One of two opposed hand levers that lock a grooved adapter into a 2 in hose coupling. Datum: the pivot axis, 37 mm from the coupling's axis; "up" is toward the hose.

- Pivot pin 6.45 mm; guide faces 10.8 mm apart.
- Adapter: diameter 63.0, groove radius 11.1 mm. Groove centre 0.85 mm outward of the pivot; 2.55 mm below it when the gasket is just touched, 1.65 mm below when locked.
- Socket wall 5.25 mm inward; open, nothing may pass it.
- Shut stop: bevel from 2.0 inward, 10.0 up to 0.25 outward, 11.45 up. Body to clear: 0.25 outward, up to 29.2 up.
- Open stop: plane below the pivot, 11.4 mm from it measured square to the plane, sloping 10.5° down outward.
- Travel 102.5°; must lock itself, and halt partway with the adapter captive.
- Carries 3.25 kN at 45°, and 150 N by hand through a ring of three 2 mm wires.
- Outdoors; 40,000 a year.

The cam rubs under 3.25 kN, so it is steel, zinc plated against rain. Investment casting forms the profile, the eye and the hollow track together; only the 6.6 mm pivot hole is reamed.

The track has two rises. The low one leaves a hollow about 50° from shut, where the lever halts with the adapter captive. The second draws the adapter home and ends about 0.15 mm past its high point, so the load itself holds the lever shut. A flat shoulder then meets the bevel. A 0.2 mm hollow across the track beds it on the round adapter.

The handle starts 3.6 mm outward of the pivot to clear the body, and is 10 x 7.8 mm. With 150 N at the tip, 47 mm from the shoulder, it bends at about 70 MPa. A 15 mm flange spreads the load on the palm.

The 6.4 x 4.6 mm eye passes three wires and lets two turn over. Recesses beside it take the ring.

CAD program (FreeCAD, mm):

```python
"""Cam arm.

Origin on the pivot axis, x along the handle, z toward the cam's lobe. With the arm shut,
x points up, toward the hose, leaning 2 degrees inward, and z points inward.
"""

import math

import FreeCAD as App
import Part
from FreeCAD import Vector

X, Y, Z = Vector(1, 0, 0), Vector(0, 1, 0), Vector(0, 0, 1)

EDGE_R = 0.8
PIN_HOLE = 6.5
ARM_T, ARM_L, ARM_EDGE = 10, 60.4, 0.5
PIVOT_HOLE = PIN_HOLE + 0.1  # the next reamer up, so that the arm runs free on the pin
HANDLE_IN, HANDLE_OUT, CRANK_R = 3.6, 11.4, 2
HANDLE_X = 13.2  # foot of the cam's shoulder, which is flat to clear the adapter and seat on the shut stop's bevel
HEEL = (-3, -HANDLE_OUT, 6)  # x, z, radius
CAM = [  # corners of the cam track: x, z, radius
    (5.7, 8.9, 6.5),  # locking rise, over 34 degrees; it ends 0.14 past its high point, so the gasket holds the arm shut
    (-2.6, 9.1, 4.5),  # low rise of the detent, 50 degrees from shut: the adapter is captive, the gasket lightly pressed
    (-6.2, 5.5, 3),  # nose and ramp that draw the adapter in, then the flat that clears the bore
]
HOLLOW, HOLLOW_R = 0.2, 45  # across the track, so that it beds on the round adapter
RUNOUT_R, RUNOUT_ARC = 10, 15
TIP_X, TIP_RISE, TIP_RAMP, TIP_LEAN, TIP_R = 50.5, 1, 4, 1.5, 5
EYE_X, EYE_Z, EYE_L, EYE_W = 52.1, -7, 6.4, 4.6  # three wires pass, and two turn over
PAD_W, PAD_T, PAD_FROM, PAD_TO, PAD_TAPER, PAD_R = 15, 1.4, 14, 55.5, 9, 2.5  # flange for the palm
POCKET_DEPTH, POCKET_R, LIP_T = 1.5, 1, 1.4  # recess for the ring in each side of the tip
HOOK_X, SCALLOP_D = 57.7, 6.8  # where the lip turns down round the tip; room in the pad for the ring to swing


def profile(corners, u, v):
    """A closed wire from corners (x, y) or (x, y, radius), with x along u and y along v."""
    points = [u * corner[0] + v * corner[1] for corner in corners]
    rounds = []  # start, middle and end of each corner's arc
    for i, (point, corner) in enumerate(zip(points, corners)):
        if len(corner) == 2:
            rounds.append((point, point, point))
            continue
        radius = corner[2]
        back = (points[i - 1] - point).normalize()
        ahead = (points[(i + 1) % len(points)] - point).normalize()
        half = back.getAngle(ahead) / 2
        reach = radius / math.tan(half)
        middle = point + (back + ahead).normalize() * (radius / math.sin(half) - radius)
        rounds.append((point + back * reach, middle, point + ahead * reach))

    edges = []
    for i, (start, middle, end) in enumerate(rounds):
        edges.append(Part.LineSegment(rounds[i - 1][2], start).toShape())
        if len(corners[i]) == 3:
            edges.append(Part.Arc(start, middle, end).toShape())
    return Part.Wire(edges)


def arm_outline():
    tip_z = TIP_RISE - HANDLE_IN
    return profile([
        HEEL, (ARM_L + TIP_LEAN / 2, -HANDLE_OUT, TIP_R), (ARM_L - TIP_LEAN, tip_z, CRANK_R), (TIP_X, tip_z, CRANK_R),
        (TIP_X - TIP_RAMP, -HANDLE_IN, CRANK_R), (HANDLE_X, -HANDLE_IN, CRANK_R), *CAM,
    ], X, Z)


def runout(foot, ahead, aside):
    """Three points of the arc that leaves the track at its foot and bends aside."""
    angles = [math.radians(angle) for angle in (0, RUNOUT_ARC / 2, RUNOUT_ARC)]
    return [foot + ahead * (RUNOUT_R * math.sin(a)) + aside * (RUNOUT_R * (1 - math.cos(a))) for a in angles]


def cam_hollow():
    """The shallow hollow along the cam track; it runs out on the shoulder and over the nose."""
    # from the shoulder to the nose
    track = [edge for edge in arm_outline().Edges if edge.BoundBox.ZMin > CAM[-1][1] - 1]  # above the nose
    ends = [vertex.Point for edge in track for vertex in edge.Vertexes]
    across = Vector(0, -1, 0)
    shoulder = Vector(HANDLE_X - CAM[0][0], 0, -HANDLE_IN - CAM[0][1]).normalize()
    ramp = Vector(CAM[2][0] - CAM[1][0], 0, CAM[2][1] - CAM[1][1]).normalize()
    start = Part.Arc(*runout(max(ends, key=lambda p: p.x), shoulder, across.cross(shoulder))[::-1]).toShape()
    end = Part.Arc(*runout(min(ends, key=lambda p: p.x), ramp, ramp.cross(across))).toShape()
    path = Part.Wire([start, *track, end])

    side_y = HOLLOW_R - HOLLOW - math.sqrt(HOLLOW_R**2 - (ARM_T / 2) ** 2)
    origin = start.valueAt(start.FirstParameter)
    outward = start.tangentAt(start.FirstParameter).cross(across)
    points = [origin + across * x + outward * y for x, y in (
        (-ARM_T / 2, side_y), (0, -HOLLOW), (ARM_T / 2, side_y), (ARM_T / 2, 2 * HOLLOW), (-ARM_T / 2, 2 * HOLLOW),
    )]
    section = Part.Wire([Part.Arc(*points[:3]).toShape(), *Part.makePolygon(points[2:] + points[:1]).Edges])
    return path.makePipeShell([section], True, False, 1)


def arm_pad():
    """The flange along the handle's back, blended into the handle's sides."""
    top = PAD_T - HANDLE_OUT
    section = [(PAD_W / 2, -HANDLE_OUT, ARM_EDGE), (PAD_W / 2, top, ARM_EDGE), (ARM_T / 2, top, EDGE_R), (ARM_T / 2, EYE_Z)]
    plan = [(PAD_FROM, ARM_T / 2 - 2 * ARM_EDGE), (PAD_FROM + PAD_TAPER, PAD_W / 2, 4 * PAD_R), (PAD_TO, PAD_W / 2, PAD_R)]
    flange = Part.Face(profile([(-y, *rest) for y, *rest in section[::-1]] + section, Y, Z)).extrude(X * ARM_L)
    blank = Part.Face(profile([(x, -y, *rest) for x, y, *rest in plan] + plan[::-1], X, Y)).extrude(Z * -HANDLE_OUT)
    scallop = Part.makeCylinder(SCALLOP_D / 2, 2 * PAD_W, Vector(EYE_X, -PAD_W, EYE_Z), Y)
    return flange.common(blank).cut(scallop)


pivot_d = PIVOT_HOLE

arm = Part.Face(arm_outline()).extrude(Y * ARM_T).translated(Y * (-ARM_T / 2))
side_edges = [edge for edge in arm.Edges if edge.BoundBox.YLength < ARM_T / 2]
arm = arm.makeFillet(ARM_EDGE, side_edges).cut(cam_hollow()).fuse(arm_pad()).removeSplitter()

floor_y, lip_z, pad_z = ARM_T / 2 - POCKET_DEPTH, TIP_RISE - HANDLE_IN - LIP_T, PAD_T - HANDLE_OUT
recess = Part.Face(profile([
    (EYE_X, pad_z), (PAD_TO, pad_z), (PAD_TO, -HANDLE_OUT), (ARM_L + 1, -HANDLE_OUT), (ARM_L + 1, EYE_Z),
    (HOOK_X, EYE_Z, POCKET_R), (HOOK_X, lip_z, POCKET_R), (EYE_X, lip_z),
], X, Z)).extrude(Y * PAD_W)
for offset in (floor_y, -floor_y - PAD_W):  # recesses for the ring
    arm = arm.cut(recess.translated(Y * offset))

pivot_hole = Part.makeCylinder(pivot_d / 2, 2 * ARM_T, Vector(0, -ARM_T, 0), Y)

eye_r = EYE_W / 2
upper = Vector(EYE_X, -ARM_T, EYE_Z + EYE_L / 2 - eye_r)
lower = Vector(EYE_X, -ARM_T, EYE_Z - EYE_L / 2 + eye_r)
eye = Part.Face(Part.Wire([
    Part.Arc(upper + X * eye_r, upper + Z * eye_r, upper - X * eye_r).toShape(),
    Part.LineSegment(upper - X * eye_r, lower - X * eye_r).toShape(),
    Part.Arc(lower - X * eye_r, lower - Z * eye_r, lower + X * eye_r).toShape(),
    Part.LineSegment(lower + X * eye_r, upper + X * eye_r).toShape(),
])).extrude(Y * (2 * ARM_T))

result = arm.cut(pivot_hole).cut(eye).removeSplitter()
Part.show(result)
```
